Design the closure for a polypropylene sample tube: it must seal 0.93 bar from -80 to 80 °C without glue or lubricant, open at 0.4 N m or less in gloved fingers, and survive 0.8 N m of overtightening, which pulls up to about 235 N through the thread. Measured down from the tube's flat rim, the neck has a plain 16.9 mm lip to 1.6 mm, then a right-hand outside thread, 18.8 x 2.5 mm with two starts, from 2.0 to 8.25 mm; the bore is 15.0 mm at 0.5 mm down, below a chamfer 0.3 mm wide, and narrows by 0.5 degrees a side. A capping chuck takes heads 21.3 to 23.5 mm across, neighbouring tubes stand at 24 mm pitch, the cap may rise 2.2 mm above the rim, and 3,000,000 are needed a year.

The seal has to come from the cap itself, so a hollow plug ring hangs 3.5 mm from the roof. Its bead is 15.26 mm across and squeezes the bore by 0.3 mm, at a depth where the neck's thread backs it. Injection-moulded HDPE suits this: it is softer than the polypropylene neck and stays tough when frozen.

The roof is 1.2 mm thick and lands on the rim as stop and second seal. Overtightening bends it to about 21 MPa near the skirt, against a yield of about 25, so a 0.5 mm root radius eases that corner and the case needs a test.

At 22.2 mm across, the cap suits the chuck and clears its neighbours. Its 36 flutes run out through the top, so the cavity draws off them. Eighteen notches inside the skirt's edge stop the cap turning while the thread core unscrews. A dimple keeps the gate's pip from standing above the top.

The part in CadQuery (millimetres):

```python
"""Cap, roof up, with z = 0 at the skirt's open edge; the tube's rim meets the roof's underside at SKIRT_H.

LENGTH, RIM_Z, LIP_Z, THREAD_TOP, THREAD_Z and CAP_Z are heights above the tip of the closed tube.
"""

from math import radians, tan
import cadquery as cq

LENGTH = 120
ROOT_R = 0.3  # corners where the plug meets the roof
DRAFT = 0.5  # degrees a side, of the tube's bore
MOUTH_D = 15
MOUTH_CHAMFER = (0.3, 0.5)  # width and depth
LIP_H = 1.6  # plain neck that squares the cap before the thread bites
THREAD_D = 18.8
PITCH = 2.5
STARTS = 2
TURNS = 1.25  # from free to shut
RUN_OUT = 0.4  # taper at each end of the neck's thread
CAP_D = 22.2
CAP_TOP_D = 21.8
CAP_H = 10
CAP_EDGE_R = 0.7
BAND_H = 1.2
FLUTES = 36
FLUTE_R = 1.2
FLUTE_DEPTH = 0.25
DIMPLE_R = 6  # of its sphere
DIMPLE_DEPTH = 0.25
PIP_D = 1.0
ROOF = 1.2  # its underside is the stop and the second seal
SKIRT_ROOT_R = 0.5  # carries the thread's pull into the roof
SKIRT_MOUTH_D = 19.8  # lead-in
NOTCHES = 18  # inside the skirt's edge: they hold the cap still while its core unscrews
NOTCH_D = 21.2  # over their ends
NOTCH_W = 1.2
NOTCH_DEPTH = 0.4
NOTCH_DRAFT = 5
PLUG_H = 3.5
PLUG_D = 14.8  # at root and nose: clear of the bore, so that the ring enters and can flex
BEAD_SQUEEZE = 0.3  # the sealing bead's interference on the diameter
BEAD_DROP = 2.7  # from the roof to the bead's crest, which bears where the thread stiffens the neck
BEAD_W = 0.4
PLUG_BORE = (13.6, 13.4)  # at the nose and at the roof
LEAD = STARTS * PITCH
RIM_Z = LENGTH - ROOF
LIP_Z = RIM_Z - LIP_H
THREAD_TOP = LIP_Z - RUN_OUT
THREAD_Z = THREAD_TOP - TURNS * LEAD
TAPER = tan(radians(DRAFT))
CAP_Z = LENGTH - CAP_H
SKIRT_H = CAP_H - ROOF
CAP_THREAD_Z = THREAD_Z - CAP_Z
BEAD_D = MOUTH_D - 2 * TAPER * (BEAD_DROP - MOUTH_CHAMFER[1]) + BEAD_SQUEEZE


def corner(radius, z):
    """The vertex of a half section at this place."""
    return cq.selectors.NearestToPointSelector((radius, z, 0))


nose_bore, root_bore = PLUG_BORE
nose_z, bead_z = SKIRT_H - PLUG_H, SKIRT_H - BEAD_DROP
lean = (CAP_D - CAP_TOP_D) / 2 / CAP_H
flute_circle = cq.Wire.makeCircle(
    FLUTE_R,
    cq.Vector(CAP_D / 2 - lean * BAND_H - FLUTE_DEPTH + FLUTE_R, 0, BAND_H),
    cq.Vector(0, 0, 1),
)
flute = cq.Workplane(
    obj=cq.Solid.extrudeLinear(flute_circle, [], cq.Vector(-lean * CAP_H, 0, CAP_H))
)

# skirt, roof and the hollow plug, whose bead seals in the tube's bore
section = (
    cq.Sketch()
    .polygon([
        (SKIRT_MOUTH_D / 2, 0), (CAP_D / 2, 0), (CAP_TOP_D / 2, CAP_H), (0, CAP_H), (0, SKIRT_H),
        (root_bore / 2, SKIRT_H), (nose_bore / 2, nose_z), (PLUG_D / 2, nose_z),
        (BEAD_D / 2, bead_z - BEAD_W / 2), (BEAD_D / 2, bead_z + BEAD_W / 2), (PLUG_D / 2, SKIRT_H),
        (THREAD_D / 2, SKIRT_H), (THREAD_D / 2, CAP_THREAD_Z), (SKIRT_MOUTH_D / 2, 0),
    ])
    .vertices(corner(CAP_TOP_D / 2, CAP_H)).fillet(CAP_EDGE_R).reset()
    .vertices(corner(THREAD_D / 2, SKIRT_H)).fillet(SKIRT_ROOT_R).reset()
    .vertices(corner(root_bore / 2, SKIRT_H)).fillet(ROOT_R).reset()
    .vertices(corner(PLUG_D / 2, SKIRT_H)).fillet(ROOT_R).reset()
)
cap = cq.Workplane("XZ").placeSketch(section).revolve(360, (0, 0, 0), (0, 1, 0))

# dimple with the gate's pip in it
cap = cap.cut(
    cq.Workplane("XY", origin=(0, 0, CAP_H - DIMPLE_DEPTH + DIMPLE_R)).sphere(DIMPLE_R)
)
cap = cap.union(
    cq.Workplane("XY", origin=(0, 0, CAP_H)).circle(PIP_D / 2).extrude(-ROOF / 2)
)

# grip flutes, from the plain band out through the top edge
for i in range(FLUTES):
    cap = cap.cut(flute.rotate((0, 0, 0), (0, 0, 1), i * 360 / FLUTES))

# notches in the lead-in, for the teeth of the mould's stripper ring
notches = (
    cq.Workplane("XY")
    .polarArray(THREAD_D / 2, 0, 360, NOTCHES)
    .rect(NOTCH_D - THREAD_D, NOTCH_W)
    .extrude(NOTCH_DEPTH, taper=NOTCH_DRAFT)
)
cap = cap.cut(notches)

result = cap
```
